- Joins two wires in a rail terminal block and passes current on to two outer contacts. 2 million a year.
- Datum: x from the block's middle, z up from the housing seats that carry the part.
- Wires 0.5 to 2.8 mm across come straight down in pockets whose outer walls are at x = ±20.8. Each must meet its contact there at about z = 7.6, pressed outward by a spring with up to 10 N.
- Two inner springs brace a toe toward the middle at x = ±10.5, z = 1.1. Two outer springs do the same at x = ±22.
- An extension laps flat under each end from x = ±15.6 outward and is laser-welded there, with a locating pip 1.15 mm across and 0.5 mm high at x = ±17.8.
- Jumper legs need openings 2 mm long and 1.2 mm wide at x = −6.7 and −2.6.
- 32 A continuous; 480 A for one second, at 120 A/mm² or less along the bar.
- Room: 5.5 mm deep, 10 mm high. Indoor cabinet air.

The fault current needs 480/120 = 4 mm² of copper. I use tinned copper ETP strip, 1 x 5.3 mm, which fits the 5.5 mm depth. Beside the 1.2 mm wide openings 4.1 mm² remains, or 7.8 A/mm² at 32 A.

A progressive die makes it as one U. The full-width ends bend up as contacts with 0.8 mm inner radii. The middle of each upright is lanced into a 3.2 mm wide nose that leans 0.23 mm toward the wire. Its tip leans back as a lead-in. The nose sees 150 A/mm² in the fault, but only over about 1.5 mm. The backs of the uprights brace the outer springs.

The inner springs need a face where the bar is flat, so a 1.2 mm wide tab is lanced up for each. That also leaves 4.1 mm² beside it.

Holes of 1.2 mm take the pips with 0.05 mm to spare. The bar also has a spare slot and small trimming notches.

The part in CadQuery (millimetres):

```python
"""Current bar. The seats under it are at z = 16.4 here, so take 16.4 off each z to get the brief's."""

import math

import cadquery as cq

DECK_X = -4.65
JUMPERS, JUMPER_L, JUMPER_W = (DECK_X - 2.05, DECK_X + 2.05), 2, 1.2  # openings in the bar
INNER = 12.2
PITCH = 11.5
BAR_T, BAR_W, BAR_Z = 1, 5.3, 16.4
BAR_R, BAR_K = 0.8, 0.38  # inner radius and neutral fibre of the bends
BEND_Z = BAR_Z + BAR_T + BAR_R
UPRIGHT_U = 8.85  # face toward the wire
NOSE_Z, NOSE_W, SHOULDER_Z = 22.5, 3.2, 23.9
NOSE = [(0, 10, BAR_R), (1.1, -26, BAR_R), (1.6, 0, 0)]  # flat, then the bend's angle and inner radius
HEEL_U = UPRIGHT_U + BAR_T - PITCH  # copper face behind a spring's fixed leg
TAB_W, TAB_Y, TAB_Z = 1.2, -0.4, 19.9
TAB_X, TAB_L = INNER + HEEL_U - BAR_T - BAR_R, math.radians(90) * (BAR_R + BAR_K * BAR_T) + TAB_Z - BEND_Z
TAB = [(0, 90, BAR_R), (TAB_Z - BEND_Z, 0, 0)]
UPRIGHT = [(0, 90, BAR_R), (NOSE_Z - BEND_Z, 0, 0)]
SLOT_X, SLOT_L, SLOT_W = 3.7, 3.4, 1  # spare slot
NOTCHES, NOTCH_L, NOTCH = (-14.8, 0.3, 7.7, 14.8), 0.7, 0.15  # trimming notches in the bar's edges
PIP_X = 17.8
PIP_HOLE = 1.2


def beside(station, offset):
    """The point to the left of a station (x, z, heading)."""
    x, z, way = station
    return x - offset * math.sin(way), z + offset * math.cos(way)


def strip(start, heading, legs, thickness):
    """The edge of a bent strip; each leg is a flat, then a bend to the left with its inner radius."""
    at = (*start, math.radians(heading))
    path = []  # begin, middle of a bend, end
    for flat, angle, radius in legs:
        if flat:
            x, z, way = at
            end = (x + flat * math.cos(way), z + flat * math.sin(way), way)
            path.append((at, None, end))
            at = end
        if angle:
            r = math.copysign(radius + thickness / 2, angle)
            centre = beside(at, r)
            ways = [at[2] + math.radians(a) for a in (angle / 2, angle)]
            middle, end = [(*beside((*centre, way), -r), way) for way in ways]
            path.append((at, middle, end))
            at = end

    def draw(edge, middle, end, offset):
        if middle is None:
            return edge.lineTo(*beside(end, offset))
        return edge.threePointArc(beside(middle, offset), beside(end, offset))

    edge = cq.Workplane("XZ").moveTo(*beside(path[0][0], -thickness / 2))
    for begin, middle, end in path:
        edge = draw(edge, middle, end, -thickness / 2)
    edge = edge.lineTo(*beside(at, thickness / 2))
    for begin, middle, end in reversed(path):
        edge = draw(edge, middle, begin, thickness / 2)
    return edge.close()


def upright(post):
    """The contact upright for the spring whose loop is centred at x = post: its middle is lanced into a nose with a lead-in."""
    face = post + UPRIGHT_U
    contact = strip((face - BAR_R, BAR_Z + BAR_T / 2), 0, UPRIGHT, BAR_T).extrude(BAR_W / 2, both=True)
    shoulders = (
        cq.Workplane("XY", origin=(face + BAR_T / 2, 0, NOSE_Z))
        .pushPoints([(0, side * (BAR_W + NOSE_W) / 4) for side in (-1, 1)])
        .rect(BAR_T, (BAR_W - NOSE_W) / 2)
        .extrude(SHOULDER_Z - NOSE_Z)
    )
    nose = strip((face + BAR_T / 2, NOSE_Z), 90, NOSE, BAR_T).extrude(NOSE_W / 2, both=True)
    return contact.union(shoulders).union(nose)


bar = cq.Workplane("XY", origin=(0, 0, BAR_Z)).box(
    INNER + UPRIGHT_U - BAR_R, BAR_W, BAR_T, centered=(False, True, False)
)
bar = bar.cut(
    cq.Workplane("XY", origin=(TAB_X, TAB_Y, BAR_Z)).box(TAB_L, TAB_W, BAR_T, centered=(False, True, False))
)
# lanced tab behind the inner spring
tab = strip((TAB_X, BAR_Z + BAR_T / 2), 0, TAB, BAR_T).extrude(TAB_W / 2, both=True)
bar = bar.union(tab.translate((0, TAB_Y, 0)))
bar = bar.union(upright(INNER))
bar = bar.mirror("YZ", union=True)

floor = cq.Workplane("XY", origin=(0, 0, BAR_Z))
jumpers = (
    floor.pushPoints([(x, 0) for x in JUMPERS])
    .rect(JUMPER_L, JUMPER_W)
    .extrude(BAR_T)
    .edges("|Z")
    .fillet(0.3)
)
slot = floor.center(SLOT_X, 0).slot2D(SLOT_L, SLOT_W).extrude(BAR_T)
pips = (
    cq.Workplane("XY", origin=(0, 0, BAR_Z))
    .pushPoints([(-PIP_X, 0), (PIP_X, 0)])
    .circle(PIP_HOLE / 2)
    .extrude(BAR_T)
)
bar = bar.cut(jumpers).cut(slot).cut(pips)

notches = cq.Workplane("XY", origin=(0, 0, BAR_Z))
for x in NOTCHES:
    for side in (-1, 1):
        edge = side * BAR_W / 2
        notches = notches.polyline(
            [(x - NOTCH_L / 2, edge), (x, edge - side * NOTCH), (x + NOTCH_L / 2, edge)]
        ).close()
bar = bar.cut(notches.extrude(BAR_T))

result = bar
```
